Design a removable shelf for a vacuum drying oven, two per oven. It holds a tray of 250 x 350 mm weighing 8 kg and must pass heat to it from the chamber's walls, itself reaching up to about 220 °C.

The chamber is 305 mm wide. Measured from its back wall, which stops the shelf:
- rails: 25 mm wide along each side wall, from 20 to 400 mm
- guards: bars 12 mm wide along each side wall, from 280 to 400 mm, undersides 17 mm above the rails
- front limit for the shelf: 440 mm.

When drawn out about 250 mm with its tray, the shelf must stop by itself and must not tip; a slight droop against the guards is fine. Held level, it should come right out for cleaning, with no catch to work. It should go in either way round.

It meets vacuum, water vapour, solvent traces and alcohol wipes, so nothing on it may flake or trap gas. 800 a year.

In vacuum, heat reaches the tray through the rails and the shelf, and as radiation from the walls, so the shelf should conduct well. Aluminium carries heat several times better than stainless steel. 5052-H32 also bends without cracking and needs no coating that could flake in vacuum. It is laser cut from 2 mm sheet, with four flanges bent up.

Resting on the rails, it spans 255 mm. The tray's 78.5 N gives about 78.5 × 255 / 8 / (420 × 2² / 6) = 9 MPa, so the flat floor needs no ribs.

The side flanges do the safety work. They are 14 mm high and run 3 mm below the guards. As the drawn shelf tips on the rail ends, its flanges meet the guards 120 mm further back, after a droop of about 1.5°.

Small lugs raise the flange ends to 16 mm. In a drooping shelf the rear pair catches the guards at about 255 mm. Held level, they pass beneath with 1 mm to spare. Lugs at all four corners let it go in either way round. At 301 mm wide, it has 2 mm play a side.

CAD program (FreeCAD, mm):

```python
"""Shelf. The origin is the middle of its underside; x runs along the chamber's depth, with the back wall at x = 210 when the shelf is fully in."""

import FreeCAD as App
import Part
from FreeCAD import Vector

SHEET = 2
HALF = 152.5
SHELF_L = 420
SHELF_W = 2 * HALF - 4
SHELF_H = 14
CATCH_L = 20
CATCH_H = 2


def block(width, height, length, radius):
    """A block along Y, standing on the origin, with its two long bottom edges rounded."""
    box = Part.makeBox(width, length, height, Vector(-width / 2, -length / 2, 0))
    edges = [
        e for e in box.Edges
        if abs(e.CenterOfMass.z) < 0.001 and abs(abs(e.CenterOfMass.x) - width / 2) < 0.001
    ]
    return box.makeFillet(radius, edges)


def channel(width, height, t, length):
    """A U along Y with these outside sizes, of sheet of thickness t, bent at a radius of t."""
    inside = block(width - 2 * t, height, length, t).translated(Vector(0, 0, t))
    return block(width, height, length, 2 * t).cut(inside)


def pan(length, width, height, t):
    """A tray with four flanges and relieved corners."""
    ends = channel(length, height, t, width - 4 * t - 1)
    sides = channel(width, height, t, length - 4 * t - 1)
    sides = sides.rotated(Vector(0, 0, 0), Vector(0, 0, 1), 90)
    return ends.fuse(sides).removeSplitter()


shelf = pan(SHELF_L, SHELF_W, SHELF_H, SHEET)

catches = []
catch_x = (SHELF_L - 4 * SHEET - 1 - CATCH_L) / 2
catch_y = (SHELF_W - SHEET) / 2
for x in (-catch_x, catch_x):
    for y in (-catch_y, catch_y):
        corner = Vector(x - CATCH_L / 2, y - SHEET / 2, SHELF_H)
        catches.append(Part.makeBox(CATCH_L, SHEET, CATCH_H, corner))  # the rear pair stops a drooping shelf at the guards; held level, it comes out

result = shelf.multiFuse(catches).removeSplitter()
Part.show(result)
```
